It holds a robot's 5 kg battery to the chassis and lets the pack slide out at the back. Datum: the chassis plate's top, under the pack's middle; y runs backward.
- Pack: 136 wide, 180 long, 125 high.
- Its 1.2 mm tray lies 13 mm above the plate. The tray's side lips, 138 mm apart outside, turn down to stand on the plate and are welded to this part.
- Chassis plate: M4 from below at (±82, −68) and (±82, −12).
- Rear panel: its inner face is at y = 130, with M4 from behind at x ±85, 33 and 51 mm up.
- Another plate lies 152 mm up.
- Casters sweep 62 mm round (±135, 58). Posts 14 mm thick stand at (±101, −48).
- Load: three times the pack's weight.
- No loose nuts: they can't be reached.
- 150 a year.

The pack needs a roof, two sides and an open back, which is one folded sheet. I take 1.2 mm DC01, laser cut and folded, and powder coat it once the tray is welded in.

The inside is 138 mm wide and 140.2 mm high, which leaves the pack 1 mm at each side and above. The top stays 10.6 mm below the upper plate.

The casters pass close to the sides, so the feet turn out only ahead of the middle, from y = −78 to −2. Behind, the sides run on as ears and turn out at y = 130 to take the panel. Feet and ears have 5.4 mm holes for pressed-in M4 nuts.

An upward jolt of 147 N acts behind the screws, so each rear one takes 147 × 68/56/2 = 89 N, 12 mm from the wall. On 38 mm of foot that is 117 MPa, below yield.

The part in FreeCAD (millimetres):

```python
"""Battery hood."""

import math
import FreeCAD as App
import Part
from FreeCAD import Vector

X = Vector(1, 0, 0)
Y = Vector(0, 1, 0)
Z = Vector(0, 0, 1)
SIDES = (1, -1)
CLINCH_HOLE = {3: 4.2, 4: 5.4, 6: 8.7}


def both(*spots):
    return [(s * x, y) for x, y in spots for s in SIDES]


def shifted(spots, dx, dy):
    return [(x + dx, y + dy) for x, y in spots]


BOTTOM_Z = 33
BOTTOM_T = 3
BED = BOTTOM_Z + BOTTOM_T
BRACKET_T = 2
SHEET, SHEET_R = 1.2, 1.5
BATTERY, BATTERY_Y = (136, 180, 125), 110
BATTERY_PLAY = 1
PLINTH = 13
HOOD_X, HOOD_L, HOOD_H = BATTERY[0] / 2 + BATTERY_PLAY, 170, PLINTH + SHEET + BATTERY[2] + BATTERY_PLAY
HOOD_FOOT, HOOD_END, HOOD_SCREWS = (-78, -2), 91, both((82, -68), (82, -12))
HOOD_EAR_X, HOOD_EAR_Z = 95, (60, 96)
PANEL_Y = 242
PANEL_SCREWS = both((85, 69), (85, 87))


def rods(d, spots, along, length):
    return [Part.makeCylinder(d / 2, length, p, along) for p in spots]


def upright(spots, y):
    return [Vector(x, y, z) for x, z in spots]


def rounded_path(points, radii, left=0):
    """Lines and arcs along a polyline with rounded corners, set off to its left."""
    ways = [(b - a).normalize() for a, b in zip(points, points[1:])]
    here, edges = points[0] + Z.cross(ways[0]) * left, []
    for corner, a, b, r in zip(points[1:], ways, ways[1:], radii):
        hand = math.copysign(1, a.cross(b).z)
        centre = corner - a * (r * math.tan(a.getAngle(b) / 2)) + Z.cross(a) * (hand * r)
        arc = [centre + Z.cross(w) * (left - hand * r) for w in (a, (a + b).normalize(), b)]
        edges += [Part.makeLine(here, arc[0]), Part.Arc(*arc).toShape()]
        here = arc[2]
    return [*edges, Part.makeLine(here, points[-1] + Z.cross(ways[-1]) * left)]


def between(a, b):
    start = Part.makeLine(b[0].Vertexes[0].Point, a[0].Vertexes[0].Point)
    end = Part.makeLine(a[-1].Vertexes[-1].Point, b[-1].Vertexes[-1].Point)
    return Part.Face(Part.Wire([*a, end, *reversed(b), start]))


def fold(plane, points, span, t=SHEET, r=SHEET_R):
    """Folded sheet: t thick to the left of the points, inside radius r, between two levels over the plane."""
    p = [Vector(x, y, span[0]) for x, y in points]
    radii = [r + t * ((b - a).cross(c - b).z > 0) for a, b, c in zip(p, p[1:], p[2:])]
    profile = between(rounded_path(p, radii), rounded_path(p, radii, t))
    sheet = profile.extrude(Z * (span[1] - span[0]))
    return sheet.transformed(plane.toMatrix())


BEND = SHEET + SHEET_R
XZ = App.Placement(Vector(0, 0, 0), App.Rotation(X, 90))  # normal -y
FLOOR = App.Placement(Vector(0, 0, -BED), App.Rotation())

ear = PANEL_Y - BRACKET_T - BATTERY_Y
hood = fold(XZ, [(-HOOD_X, BEND), (-HOOD_X, HOOD_H), (HOOD_X, HOOD_H), (HOOD_X, BEND)], (-HOOD_L / 2, HOOD_L / 2))
flanges = []
for s in SIDES:
    flanges.append(fold(XZ, [(s * HOOD_X, PLINTH), (s * HOOD_X, 0), (s * HOOD_END, 0)][::s], (-HOOD_FOOT[1], -HOOD_FOOT[0])))
    flanges.append(fold(FLOOR, [(s * HOOD_EAR_X, ear), (s * HOOD_X, ear), (s * HOOD_X, HOOD_L / 2)][::s], HOOD_EAR_Z))
hood = hood.multiFuse(flanges).removeSplitter()

holes = rods(CLINCH_HOLE[4], [Vector(x, y, 0) for x, y in HOOD_SCREWS], Z, SHEET)
holes += rods(CLINCH_HOLE[4], upright(shifted(PANEL_SCREWS, 0, -BED), ear), Y * -1, SHEET)
hood = hood.cut(Part.makeCompound(holes))

result = hood
Part.show(result)
```
